- Turns a belt drive into the vertical travel of a chuck lift, and must hold the load with the motor off.
- Datum: the lift's base, z = 0, axis upright.
- Nut: bronze, 13 long, guided. Its top travels from z = 24.4 to 34.6, where it must meet a stop on this piece.
- Bearing: one 608 (8 × 22 × 7) from z = 37 to 44, whose outer ring is held against upward thrust.
- Belt pulley: bore 8, from z = 46 to 62, with one M4 set screw. A loose 2 mm ring parts it from the bearing.
- Load: 280 N, which pushes this piece upward. Torque 0.26 N m, speed 10 mm/s.
- A fixed face lies at z = 0.
- Small doses of grease; clean room. 100 pieces a year.

Holding without current rules out a ball screw. A plain M10 × 1.5 thread climbs only 1.5 / (π × 9) = 0.053, well under the friction of steel on bronze, so it locks itself. At 10 mm/s it turns 6.7 times a second, which a small stepper manages.

I turn it from 303 stainless in two chuckings: the journal first, then the thread with the journal in a collet, so both run true. The whole is 54 mm long.

A 12 mm collar from z = 34.6 to 37 does two jobs. Its upper face takes the 280 N into the bearing's inner ring, and its lower face stops the nut. The bearing seat is 8.006 mm for a light press fit.

The weakest place is the 7.8 mm relief under the collar: 280 / 48 = 6 MPa. At the top of the travel the nut overlaps this relief and still has 10 mm of thread. A 0.5 mm flat takes the pulley's set screw.

CAD program (build123d, mm):

```python
"""Lead screw."""

from build123d import *

CUT = Mode.SUBTRACT


def span(size, middle=0):
    return (middle - size / 2, middle + size / 2)


JOURNAL_PRESS = 0.006
Z_HALF = 5.1
LEVER_Z = 10
LEVER_BALL = 7
LIFT_Z = LEVER_Z + LEVER_BALL / 2
PISTON_H = 16
LEAD_D, LEAD, LEAD_END, LEAD_FLAT = 10, 1.5, 8, 0.5  # M10
COLLAR_D, COLLAR_Z = 12, LIFT_Z + PISTON_H + Z_HALF
SCREW_BEARING = (8, 22, 7)
SCREW_BEARING_Z = 37
PULLEY_Z = 46
PULLEY_L = 16


def block(xs, ys, zs, r=0, along=Axis.Z, mode=Mode.ADD):
    """A box between limits, its edges along one axis rounded."""
    with BuildPart(mode=Mode.PRIVATE) as box:
        with Locations((sum(xs) / 2, sum(ys) / 2, sum(zs) / 2)):
            Box(abs(xs[1] - xs[0]), abs(ys[1] - ys[0]), abs(zs[1] - zs[0]))
        if r:
            fillet(box.edges().filter_by(along), r)
    add(box.part, mode=mode)


def turned(profile, place=Location(), mode=Mode.ADD):
    """A profile of (radius, z) points, revolved about z."""
    with BuildPart(mode=Mode.PRIVATE) as body:
        with BuildSketch(Plane.XZ):
            Polygon(*profile, align=None)
        revolve(axis=Axis.Z)
    add(place * body.part, mode=mode)


def stud(d, length, pitch, bore=0):
    """The profile of a turned thread below a shoulder at z = 0, with its chamfer and relief."""
    r, root = d / 2, round(d / 2 - 0.75 * pitch, 1)
    return [(bore / 2, -length), (root, -length), (r, r - root - length), (r, -2 * pitch), (root, -2 * pitch), (root, 0)]


journal, seat, top = SCREW_BEARING[0] / 2, (SCREW_BEARING[0] + JOURNAL_PRESS) / 2, PULLEY_Z + PULLEY_L
thread_end = [(r, z + COLLAR_Z) for r, z in stud(LEAD_D, COLLAR_Z - LEAD_END, LEAD)]
collar = [(COLLAR_D / 2, COLLAR_Z), (COLLAR_D / 2, SCREW_BEARING_Z)]
with BuildPart() as screw:
    turned([*thread_end, *collar, (seat, SCREW_BEARING_Z), (seat, SCREW_BEARING_Z + SCREW_BEARING[2]), (journal, PULLEY_Z), (journal, top - 0.5), (journal - 0.5, top), (0, top)])
    block(span(LEAD_D), (-LEAD_D, LEAD_FLAT - journal), (PULLEY_Z, top), mode=CUT)  # flat for the pulley's set screw

result = screw.part
```
